The base carries the guide rail of a small linear actuator and ties its upright end plate to the host tool. 300 are needed a year.

Datum: x = 0 at the end plate joint, with the base toward −x; y = 0 on the centreline; z = 0 on the host pad.

- Rail: 42 mm wide, 95.5 mm long, underside at z = 10, datum side at y = +21. Four M4 screws at x = −28 and −68, y = ±11.5.
- Host: M5 screws from below at x = −18 and −86, y = ±15, entering at most 9 mm.
- End plate: M5 screws at y = ±5 and ±15, z = 5.5; 3 mm dowels at y = ±10, z = 3.
- Sensor strip: back at y = −29; M4 screws at x = −6 and −90, z = 4.75.
- The carriage passes above z = 13.5.
- Thrust on the end plate: 820 N at z = 41.
- Clean, dry room.

The rail needs one true side and a flat seat, and the end needs room for a strong joint. I mill the base from 6061-T6 flat bar, 96 x 58 x 11.5 mm, and anodise it.

The seat is 1.5 mm deep and 42.5 mm wide. Its far shoulder locates the rail, and the 0.5 mm of play stays on the near side. The shoulders end 2 mm below the carriage.

Under the rail 10 mm remains. M5 threads centred at z = 5.5 leave 3 mm below and 2 mm above. They run 11 mm deep, so the aluminium can hold the preload that resists 820 × (41 − 5.5) mm = 29 N m of prying about the screws. The dowel holes are reamed 7 mm deep for a press fit.

Rail and host threads go right through, which makes them simple to drill and tap. The strip's two M4 threads are blind from the side.

The model, in CadQuery:

```python
"""Base."""

import cadquery as cq

MOUTH = 0.25
PITCH = {2: 0.4, 2.5: 0.45, 3: 0.5, 4: 0.7, 5: 0.8}
CORE = {3: 2.5, 4: 3.3, 5: 4.2}
SPARE_PITCHES = 2.5  # a blind hole is drilled this far past its thread
PRESS = 0.02
REAM_STOCK, REAM_ROOM = 0.2, 1  # a reamed hole is drilled this much smaller, and this much deeper


def pattern(x, along, across):
    """Four points in a level rectangle about x."""
    return [(x + i * along / 2, j * across / 2) for i, j in ((-1, -1), (-1, 1), (1, 1), (1, -1))]


RAIL_W = 42
RAIL_PITCH = 40
RAIL_ROWS = 23
BASE_L, BASE_W, BASE_H = 96, 58, 11.5
SEAT_Z, SEAT_PLAY = 10, 0.5  # the rail's datum side lies against the far shoulder of its seat
RAIL_SCREWS = pattern(-BASE_L / 2, RAIL_PITCH, RAIL_ROWS)
HOST_HOLES = pattern(-52, 68, 30)  # M5 through, for host screws that enter 9 mm at most
JOINT_Z, JOINT_THREAD, JOINT_PITCH, JOINT_DOWEL_Z = 5.5, 11, 10, 3
JOINT_SCREWS = [((k - 1.5) * JOINT_PITCH, JOINT_Z) for k in range(4)]
JOINT_DOWELS = [(side * JOINT_PITCH, JOINT_DOWEL_Z) for side in (-1, 1)]
DOWEL_D = 3
DOWEL_IN = 7
STRIP_H = 9.5
STRIP_SCREW_PITCH, STRIP_THREAD = 84, 7.6
STRIP_SCREW_X = [-BASE_L / 2 + side * STRIP_SCREW_PITCH / 2 for side in (-1, 1)]
STRIP_TAPS = [(x, STRIP_H / 2) for x in STRIP_SCREW_X]

SEAT = cq.Workplane("XY", origin=(0, 0, SEAT_Z))
JOINT_FACE = cq.Workplane("YZ")
NEAR_FACE = cq.Workplane("XZ", origin=(0, -BASE_W / 2, 0))


def drilled(d, thread):
    """Depth of the core hole under a blind thread."""
    return round(thread + SPARE_PITCHES * PITCH[d], 1)


def tapped(body, face, points, d, thread):
    """A blind metric thread at each point of a face."""
    return (
        body.copyWorkplane(face)
        .pushPoints(points)
        .cskHole(d, d + 2 * MOUTH, 90, depth=thread)
        .copyWorkplane(face)
        .pushPoints(points)
        .hole(CORE[d], drilled(d, thread))
    )


def dowel_seat(body, face, points, d, depth):
    """A blind hole at each point of a face, reamed for a pressed dowel."""
    return (
        body.copyWorkplane(face)
        .pushPoints(points)
        .hole(d - PRESS, depth)
        .copyWorkplane(face)
        .pushPoints(points)
        .hole(d - REAM_STOCK, depth + REAM_ROOM)
    )


seat = cq.Workplane("XY", origin=(-BASE_L, -RAIL_W / 2 - SEAT_PLAY, SEAT_Z)).box(
    BASE_L, RAIL_W + SEAT_PLAY, BASE_H - SEAT_Z, centered=False
)

base = (
    cq.Workplane("XY", origin=(-BASE_L, 0, 0))
    .box(BASE_L, BASE_W, BASE_H, centered=(False, True, False))
    .cut(seat)
    .copyWorkplane(SEAT)
    .pushPoints(RAIL_SCREWS)
    .hole(4)
    .copyWorkplane(SEAT)
    .pushPoints(HOST_HOLES)
    .hole(5)
)
base = tapped(base, JOINT_FACE, JOINT_SCREWS, 5, JOINT_THREAD)
base = dowel_seat(base, JOINT_FACE, JOINT_DOWELS, DOWEL_D, DOWEL_IN)
base = tapped(base, NEAR_FACE, STRIP_TAPS, 4, STRIP_THREAD)

result = base
```
